We need a cap that clamps a hub motor's fixed axle into its carrier, on an indoor delivery robot. Take the axle's centre line as datum.

The axle is 16 mm thick with two level flats, 13 apart. The upper flat already bears in the carrier. The carrier's underside ends 6.3 mm below the centre line, so the lower flat stands 0.2 mm proud of it. There are two M6 threads in the carrier, 15 mm to each side of the centre line, pointing down. Along the axle the carrier is 30 mm wide, and the cap must stay within that; below there is free room.

The motor's reaction tries to turn the axle with up to 10 N m, in both directions and many times a day. It must not work loose. Quantity: 4,000 a year.

The clamp must hold 10 N m by pressure on the flats alone. Each flat is 9.3 mm wide. Two M6 screws at 6 N m give about 5 kN each, and both flats together hold 10 kN x 9.3 / 3 = 31 N m before they start to lift at one edge.

The cap is then a short beam, bent by its screws. At its middle the moment is 5 kN x (15 - 2.3) mm = 63 N m. In a plate 28 wide and 10 thick that makes about 136 MPa, safe for S235. At 6 mm it would be about 380 MPa, and the cap would bend before the axle was tight.

So it is a plain block, 46 x 28 x 10, laser cut from plate with 2 mm corners. The two 6.6 mm holes are drilled afterwards. It is tumbled to take off the edges, and zinc plated.

The model, in CadQuery:

```python
"""Axle cap. z = 0 is the face that bears on the lower flat, 6.5 below the axle's centre line. z points down, and y runs along the axle."""

import cadquery as cq

ROCKER_W = 30
CAP_SCREWS = 30
AXLE_CAP_L, AXLE_CAP_T = 46, 10  # its screws are drawn to 6 N m


def make_axle_cap():
    return (
        cq.Workplane("XY")
        .rect(AXLE_CAP_L, ROCKER_W - 2)
        .extrude(AXLE_CAP_T)
        .edges("|Z")
        .fillet(2)
        .faces(">Z")
        .workplane(origin=(0, 0, AXLE_CAP_T))
        .rarray(CAP_SCREWS, 1, 2, 1)
        .hole(6.6)
    )


result = make_axle_cap()
```
